- The turning part of a three-port liquid valve: it joins the syringe's port to either of the other two.
- Datum: the plane of the ports, on the valve's axis, in mm.
- Valve body of hard plastic: a 1:6 conical bore, 6.00 in diameter at the datum, narrowing forward. It starts 5 behind the datum and ends 5.5 in front.
- Three ports, each 1 across, 120 degrees apart: seen from the front, the syringe's is at the bottom, the others at the upper right and upper left.
- A steel cap drives the plug by an 8.00 square socket, 4.5 deep, whose rim lies 5.8 behind the datum. Three corners have radius 1.25, the fourth 2.5. When the syringe is joined to the upper right port, the fourth corner points up to the right at 45 degrees, 15 degrees above that port.
- A spring pushes the cap forward with 40 N, which falls to 23 N as the cap moves 0.8 forward; turning takes about 0.14 N m at 40 N.
- Liquid: aqueous, with dilute acids and bases, at 6.8 bar, about 11 when a line blocks.
- Wear must be taken up without adjustment.
- One per pump, 60 a year.

Bearing and seal are the same surface here, so the plug is PTFE, in a filled grade for wear. Its 1:6 taper matches the bore. The spring's 40 N acts on about 14.1 mm² of projected contact, which gives 2.8 MPa against 1.1 MPa of liquid.

The taper begins 0.8 mm behind the bore's mouth, so the plug can sink that far, which takes up 0.07 mm of wear on the radius. The spring then gives only 23 N, on about 15.2 mm², or 1.5 MPa, which is still above the liquid's 1.1 MPa.

Two 1.6 mm holes meet on the axis at 120 degrees. They are wider than the 1 mm ports and keep them fully open until the plug has sunk 0.3 mm; after that the opening shrinks.

PTFE creeps under load, so the square head is 8.04 mm across and pressed into the cap's socket, which encloses it. One rounder corner fixes its angle. The head is milled first, and the taper is turned last, held by that square, so that it runs true with the drive.

The part in FreeCAD (millimetres):

```python
"""Valve plug. Its passage joins two ports 120 degrees apart; its square head is pressed into the steel cap. Of a filled PTFE that bears wear. z runs forward, and the datum, the plane of the ports, lies at z = 10; seen from the front, x points right and y up"""

import FreeCAD as App
import Part
from FreeCAD import Vector
from math import cos, radians, sin, tan

UP = Vector(0, 0, 1)
BREAK = 0.3


def polar(r, angle):
    return r * cos(radians(angle)), r * sin(radians(angle))


CHANNEL_PAST = 0.2
SYRINGE_Y = -10
VALVE_RECESS = 5
PLUG_D, PLUG_TAPER, PLUG_TIP, PLUG_TAKE_UP, PASSAGE_D = 6, 1 / 6, 14.5, 0.8, 1.6  # its diameter at the ports; it sinks into the taper as it wears
SQUARE, SQUARE_L, SQUARE_R, SQUARE_KEY_R, SQUARE_GRIP = 8, 4.5, 1.25, 2.5, 0.04  # the head of the plug, shut in its steel cap: 4 MPa on its flats at 0.14 N m
PLUG_PASSAGE = (30, 270)


def hole(shape, start, way, d, depth, point=False):
    """A hole from start along way, with a flat floor or a 118 degree drill's point."""
    shape = shape.cut(Part.makeCylinder(d / 2, depth, start, way)).removeSplitter()
    if point:
        tip = Part.makeCone(d / 2, 0, d / 2 / tan(radians(59)), start + way * depth, way)
        shape = shape.cut(tip).removeSplitter()
    return shape


def section(*outline):
    """Half the section of a round piece, from its corners (diameter, z)."""
    points = [Vector(d / 2, 0, z) for d, z in outline]
    return Part.Face(Part.makePolygon(points + points[:1]))


def solid(outline):
    """The section of a round piece without a bore."""
    return section((0, outline[0][1]), *outline, (0, outline[-1][1]))


def taper(z):
    """A point of the cone in which the plug seals."""
    return PLUG_D - (z + SYRINGE_Y) * PLUG_TAPER, z


PLUG_HEAD = VALVE_RECESS - PLUG_TAKE_UP
PLUG_BACK = PLUG_HEAD - SQUARE_L
PLUG_OUTLINE = [taper(PLUG_HEAD), taper(PLUG_TIP - BREAK), (taper(PLUG_TIP)[0] - 2 * BREAK, PLUG_TIP)]


def drive_square(grow=0):
    """One corner is rounder than the others, so that plug and cap meet one way only."""
    half = (SQUARE + grow) / 2
    corners = []
    for i, radius in enumerate((SQUARE_KEY_R, SQUARE_R, SQUARE_R, SQUARE_R)):
        r = radius + grow / 2
        turn = App.Rotation(UP, 90 * i)
        centre = Vector(half - r, half - r, 0)
        corners.append([turn.multVec(centre + Vector(*polar(r, a), 0)) for a in (0, 45, 90)])
    edges = []
    for i, corner in enumerate(corners):
        edges.append(Part.Arc(*corner).toShape())
        edges.append(Part.LineSegment(corner[2], corners[(i + 1) % 4][0]).toShape())
    return Part.Face(Part.Wire(edges))


head = drive_square(SQUARE_GRIP).translated(Vector(0, 0, PLUG_BACK)).extrude(UP * SQUARE_L)
head = head.makeChamfer(BREAK, [e for e in head.Edges if abs(e.CenterOfMass.z - PLUG_BACK) < 1e-4])
plug = head.fuse(solid(PLUG_OUTLINE).revolve(Vector(0, 0, 0), UP, 360)).removeSplitter()
for angle in PLUG_PASSAGE:
    plug = hole(plug, Vector(*polar(PLUG_D, angle), -SYRINGE_Y), Vector(*polar(-1, angle), 0), PASSAGE_D, PLUG_D + CHANNEL_PAST, point=True)

result = plug
Part.show(result)
```
